The skirt round a delivery robot's base is also its bumper: any touch must move it against switches. This is the rear half. Datum: floor level on the axis; y is rearward.

- It hangs on four rubber mounts with M4 threads, lower ends at z = 67, at (±62, 208) and (±165, 141). It must come off rearward with the screws only slackened.
- Safety edge: outer radius 242, z = 82 to 90. Start about 1 mm from it.
- Deck cushion: radius 238, z = 205 to 210. Touch it after 3.5 mm.
- The light ring begins at z = 210.8, radius 244.
- The front half meets this one at y = 0 and must move with it. It uses the same mounts turned by 180 degrees, and also carries charging contacts.
- Stay within radius 250 and at least 25 mm off the floor.
- 2,000 of each half a year.

Both halves need the same shell and mounts, so I shape this one to fit itself when turned by 180 degrees. One injection tool then makes all 4,000 halves, with inserts for the front's contacts.

It is a 3 mm ABS half shell, drawn rearward from the seam. The outside swells from radius 244.5 at the top to 250 at z = 150, then draws in to 226 at the hem, 30 mm up. The inner face clears the safety edge by about 1 mm, and its rim, at radius 241.5, clears the cushion by 3.5 mm.

Four gusseted tabs sit under the mounts. Their 4.5 mm slots open toward the front, so the skirt slides off rearward past slackened screws.

At each seam a 10 mm finger reaches behind the other half's wall and makes the halves move together. One sits at z = 198, the other at 190, so the turned half's fingers pass them. Their tips slope inward as a lead-in.

The part in FreeCAD (millimetres):

```python
"""Rear skirt."""

import math
import FreeCAD as App
import Part
from FreeCAD import Vector


def tan(degrees):
    return math.tan(math.radians(degrees))


def both_sides(half):
    """A whole outline from its half at +x."""
    return [*half, *[(-x, y) for x, y in reversed(half)]]


WALL = 3
RIB = 1.8
DRAFT = 0.6  # degrees
SKIRT_SEAM = 0.1  # the bellied skirt is moulded in two halves that meet in a hairline
GATE_LAND = (8, 2.6)
SKIRT_TOP, SKIRT_BELLY, SKIRT_KNEE, SKIRT_HEM = (244.5, 210), (250, 150), (242, 58), (226, 30)
CHASSIS_Z = 82
SKIRT_TABS, TAB_W = [(62, 208), (165, 141)], 20
MOUNT_H = 15
TAB_Z = CHASSIS_Z - MOUNT_H
FINGERS, FINGER_W, FINGER_L = {1: 198, -1: 190}, 6, 10  # side and height: at each seam a finger of either half lies behind the other half's wall
CLEAR_D = 4.5
SIDES = (1, -1)  # left, right


def outline(points):
    """A closed polygon."""
    return Part.makePolygon([*points, points[0]])


def tangent_arc(start, end, tangent):
    """An arc that leaves its start along a unit tangent, and its tangent at the end."""
    chord = end - start
    along = Vector(chord).normalize()
    cosine = tangent.dot(along)
    middle = start + (tangent + along) * (chord.Length / 2 / (1 + cosine))
    return Part.Arc(start, middle, end).toShape(), along * (2 * cosine) - tangent


def radius_at(section, z):
    """How far a shell's section reaches out at this height."""
    line = Part.makeLine(Vector(0, 0, z), Vector(2 * SKIRT_BELLY[0], 0, z))
    return max(v.X for v in section.common(line).Vertexes)


def skirt_section(inset):
    top, belly, knee = [Vector(r - inset, 0, z) for r, z in (SKIRT_TOP, SKIRT_BELLY, SKIRT_KNEE)]
    hem = Vector(SKIRT_HEM[0] - 0.6 * inset, 0, SKIRT_HEM[1] + 0.8 * inset)
    top.z -= inset / 6
    upper, _ = tangent_arc(belly, top, Vector(0, 0, 1))
    flank, tangent = tangent_arc(belly, knee, Vector(0, 0, -1))
    lower, _ = tangent_arc(knee, hem, tangent)
    points = [Vector(r, 0, z) for r, z in (SKIRT_HEM, (0, SKIRT_HEM[1]), (0, SKIRT_TOP[1]), SKIRT_TOP)]
    if inset:
        points = [hem, *points, top]
    return Part.Face(Part.Wire([upper, flank, lower, *Part.makePolygon(points).Edges]))


def tab_section(x, y, along):
    """The drafted channel of the tab for the screw at x, y."""
    grow = (along - y) * tan(DRAFT)
    top, under = TAB_Z + grow, TAB_Z - WALL - grow + 0.04
    outer, inner, low = TAB_W / 2 + grow, TAB_W / 2 - RIB - grow, under - (along - y + 9) / 2
    return outline([Vector(x + u, along, z) for u, z in both_sides([(outer, top), (outer, low), (inner, low), (inner, under)])])


def make_tab(x, y):
    """A slotted tab with gussets, which slides off its slackened screw."""
    tab = Part.makeLoft([tab_section(x, y, along) for along in (y - 8, SKIRT_BELLY[0])], True, True)
    r, z = CLEAR_D / 2, TAB_Z + 1
    sides = Part.makePolygon([Vector(x - r, y, z), Vector(x - r, y - 10, z), Vector(x + r, y - 10, z), Vector(x + r, y, z)])
    end = Part.Arc(Vector(x + r, y, z), Vector(x, y + r, z), Vector(x - r, y, z)).toShape()
    slot = Part.Face(Part.Wire([*sides.Edges, end])).extrude(Vector(0, 0, -2 * WALL))
    return tab.cut(slot)


def make_finger(side):
    """The drafted finger at this side's seam, with a lead-in and a root that reaches into the wall."""
    z, seam, root = FINGERS[side], SKIRT_SEAM / 2, 7 * FINGER_L
    r = radius_at(skirt_section(WALL), z + RIB / 2)
    plan = outline([Vector(side * x, y, z - FINGER_W) for x, y in (
        (r - SKIRT_SEAM, seam),
        (r - 2, -FINGER_L),
        (r - FINGER_W + FINGER_L * tan(DRAFT), -FINGER_L),
        (r - FINGER_W - root * tan(DRAFT), root),
        (r + WALL, root),
        (r + WALL, seam),
    )])
    thin, thick = RIB / 2 - FINGER_L * tan(DRAFT), RIB / 2 + root * tan(DRAFT)
    profile = outline([Vector(0, y, z + up) for y, up in ((-FINGER_L, -thin), (root, -thick), (root, thick), (-FINGER_L, thin))])
    finger = Part.Face(plan).extrude(Vector(0, 0, 2 * FINGER_W))
    return finger.common(Part.Face(profile).extrude(Vector(side * 300, 0, 0)))


def make_rear_skirt():
    axis = Vector(0, 0, 0), Vector(0, 0, 1)
    # tabs and fingers end in the middle of the wall
    core = skirt_section(WALL / 2).revolve(*axis, 360)
    inside = [make_tab(x, y).common(core) for x, y in both_sides(SKIRT_TABS)]
    inside += [make_finger(side).common(core) for side in SIDES]

    wall = skirt_section(0).cut(skirt_section(WALL)).Faces[0]
    skirt = wall.revolve(*axis, 180)
    skirt = skirt.common(Part.makeBox(600, 300, 300, Vector(-300, SKIRT_SEAM / 2, 0)))

    # land for the gate
    length, width = GATE_LAND
    land = Part.makeBox(length, width, 1, Vector(-length / 2, SKIRT_TOP[0] - WALL / 2 - width / 2, SKIRT_TOP[1] - 1))
    return skirt.multiFuse([*inside, land]).removeSplitter()


result = make_rear_skirt()
Part.show(result)
```
